When a robot's shoulder runs past its travel, a lug on the arm strikes a rubber buffer; this part is the hard core that holds the buffer against the leg. Take the shoulder axis and the leg's machined back as datum. The leg offers two M10 threads, 73 mm out from the axis along the core's middle line and 10 mm to either side of it. The lugs sweep radii of 54 to 84 mm and first touch the rubber at 33° to either side of the middle. The rubber is 20 mm thick there and 25 mm deep from the leg, and has to stay on without glue. A runaway strike is estimated at 46 kN along the sweep, from either side. Nothing may stand out where the arm passes. 600 a year, indoors.

With 46 kN on a piece this small, the choice is steel: C45 bar, milled in two set-ups and blackened.

The body is a piece of a ring from radius 58 to 85 mm. Each end lies parallel to the lug's face at first touch and 20 mm behind it, so the rubber is squeezed evenly.

It stands 25 mm high, as deep as the rubber, and a 3 mm head on top reaches 1.5 mm over it all round. The two screws that hold the block therefore hold the sleeve too.

The screw heads sit in 17 mm counterbores and end 0.5 mm below the surface. That leaves 17.5 mm of steel under them and 3 mm between the two bores. In a runaway the M10 screws take 23 kN each on average, if friction is ignored. The blow passes about 8 mm beside their centre, so one takes more: the moment of some 360 N m, on screws 20 mm apart, brings the one nearer the blow to about 36 kN. An M10 of class 8.8 shears at about 28 kN, so both screws must be class 12.9, which shears at about 42 kN. The blow also lands above the leg, so it tips the block and pulls on the screws. That leaves little to spare, and it has to be proved by test.

The part in OpenSCAD (millimetres):

```openscad
// Stop block.

$fn = 96;

CLEAR = [[3, 3.4], [4, 4.5], [5, 5.5], [6, 6.6], [10, 11]];
STOP_RING = [54, 89];
STOP_WALL = 4;
STOP_SPAN = 66;
STOP_PAD = 20;
STOP_L = 25;
STOP_CORNER = 3;
STOP_LIP = 1.5;
STOP_HEAD_T = 3;
STOP_M = 10;
STOP_SCREWS = [[73, -10], [73, 10]];
STOP_COUNTERBORE = 17;
STOP_GRIP = 17.5;

eps = 0.01;

function polar(r, angle) = r * [cos(angle), sin(angle)];

// A piece of a ring about the origin, with round corners; inset moves its two straight ends in.
module sector(radii, span, corner, inset = 0) {
    apex = [inset / sin(span / 2), 0];
    offset(r = corner) offset(delta = -corner)
        intersection() {
            difference() {
                circle(radii[1], $fn = 360);
                circle(radii[0], $fn = 360);
            }
            polygon([
                apex,
                apex + polar(2 * radii[1], -span / 2),
                apex + polar(2 * radii[1], span / 2)
            ]);
        }
}

// The room of holes that start at height z and run up.
module drilled(places, d, depth, z = 0) {
    for (place = places)
        translate([place[0], place[1], z])
            cylinder(d = d, h = depth);
}

module stop_block_outline(grow = 0) {
    sector(
        [STOP_RING[0] + STOP_WALL - grow, STOP_RING[1] - STOP_WALL + grow],
        STOP_SPAN, STOP_CORNER + grow, STOP_PAD - grow
    );
}

difference() {
    union() {
        linear_extrude(STOP_L + eps)
            stop_block_outline();
        translate([0, 0, STOP_L])
            linear_extrude(STOP_HEAD_T)
                stop_block_outline(STOP_LIP);
    }
    drilled(STOP_SCREWS, lookup(STOP_M, CLEAR), STOP_GRIP + 2 * eps, -eps);
    drilled(STOP_SCREWS, STOP_COUNTERBORE, STOP_L, STOP_GRIP);
}
```
